On each side of a drone's landing gear, a level strut ties the front leg to the rear one. Its ends go into fittings bored 18.1 mm and 26 mm deep, whose floors are 549 mm apart. Two cross struts from the other side clamp round it, also with 18.1 mm bores, 64 mm from each end. When the loaded drone lands at 2 g, each of them pulls sideways on it with 215 N. Low mass is wanted.

Seen alone this is a tie, but the cross struts make it a beam. Each pulls 81 mm from the pin in the end fitting, so the bending moment is 215 N x 0.081 m = 17 N m.

An 18 mm tube with a 1 mm wall has a modulus of 215 mm³ and sees 81 MPa. That is under a third of the yield of 6061-T6, so a thicker wall would only add mass.

It is sawn to 548 mm, about 1 mm less than the room between the fittings' floors, so that the saw's tolerance never pushes the legs apart. It has no holes: the end fittings are bonded on and the cross struts' clamps grip the plain tube. Anodising protects it from the spray.

CAD program (OpenSCAD, mm):

```openscad
// Side brace.

$fn = 96;

LEG_LEAN = 25;
SKID_CORNER = 496;
BRACE_D = 18;
BRACE_WALL = 1;
SIDE_BRACE_AT = 437;
TUBE_CLAMP_BOLT = 22;
BRACE_SEAT = 17;

BRACE_PIN_X = SKID_CORNER - SIDE_BRACE_AT * sin(LEG_LEAN) - TUBE_CLAMP_BOLT * cos(LEG_LEAN);
SIDE_BRACE_L = floor(2 * BRACE_PIN_X - 2 * BRACE_SEAT);

eps = 0.01;

module plain_tube(d, wall, length) {
    difference() {
        cylinder(d = d, h = length);
        translate([0, 0, -eps])
            cylinder(d = d - 2 * wall, h = length + 2 * eps);
    }
}

module side_brace() {
    plain_tube(BRACE_D, BRACE_WALL, SIDE_BRACE_L);
}

side_brace();
```
